- One of the cranks that raise and lower a mower deck. It turns with a cross axle and links it to a fixed post and to a tie rod.
- Datum: the axle's centre, seen from outboard.
- Axle: joined through a steel collar with a 16 mm spigot at the datum.
- Post pin: steel, 10 mm spigot, 70 mm from the datum at 0 degrees, pointing outboard.
- Tie rod pin: the same spigot size, 70 mm from the datum, 125 degrees clockwise, pointing inboard.
- All three are joined to the crank for good.
- Loads: 138 N on the post pin, acting 35 mm outboard of the crank; 264 N from the tie rod, square to its arm at worst.
- Moves through 47.5 degrees by hand. Wet grass and dirt.
- 40 a year.

All three joints lie in one plane, so the crank is a flat plate with two tapered arms, laser cut from 5 mm S235. The collar and pins are then welded into it.

The tie rod's 264 N at 70 mm turns the hub with 18.5 N m. The 28 mm boss with its 16.2 mm hole still has about 527 mm³, so the stress is 35 MPa.

The offset post pin is the reason for the thickness. At worst its load runs along the arm and bends the plate with 138 N × 35 mm = 4.8 N m, about 48 MPa in a 24 × 5 mm section. A 2 mm plate would see over six times that and yield.

The eyes are 24 mm across round 10.2 mm holes, which leaves 7 mm of metal for the weld. The plate is tumbled before welding, and the finished crank is zinc plated.

The part in CadQuery (millimetres):

```python
"""Rod crank."""

import math
import cadquery as cq

CRANK_L = 70
CRANK_RISE = 40
CRANK_T = 5
CRANK_BOSS = 28
CRANK_EYE = 24
COLLAR_SPIGOT = 16
PIN_SPIGOT = 10
ROD_RISE = 95


def sin(degrees):
    return math.sin(math.radians(degrees))


def cos(degrees):
    return math.cos(math.radians(degrees))


def polar(r, degrees):
    return r * cos(degrees), r * sin(degrees)


def link(length, turn, d0, d1, t=CRANK_T):
    """A tapered arm with round ends, from the origin."""
    lean = math.degrees(math.acos((d0 - d1) / 2 / length))
    x0, y0 = polar(d0 / 2, lean)
    x1, y1 = polar(d1 / 2, lean)
    return (
        cq.Workplane("XY")
        .moveTo(x0, y0)
        .threePointArc((-d0 / 2, 0), (x0, -y0))
        .lineTo(length + x1, -y1)
        .threePointArc((length + d1 / 2, 0), (length + x1, y1))
        .close()
        .extrude(t)
        .rotate((0, 0, 0), (0, 0, 1), turn)
    )


ROD_TURN = ROD_RISE - CRANK_RISE - 180

crank = (
    link(CRANK_L, 0, CRANK_BOSS, CRANK_EYE)
    .union(link(CRANK_L, ROD_TURN, CRANK_BOSS, CRANK_EYE))
    .faces(">Z")
    .workplane(origin=(0, 0, CRANK_T))
    .pushPoints([polar(CRANK_L, turn) for turn in (0, ROD_TURN)])
    .hole(PIN_SPIGOT + 0.2)
    .pushPoints([(0, 0)])
    .hole(COLLAR_SPIGOT + 0.2)
)

result = crank
```
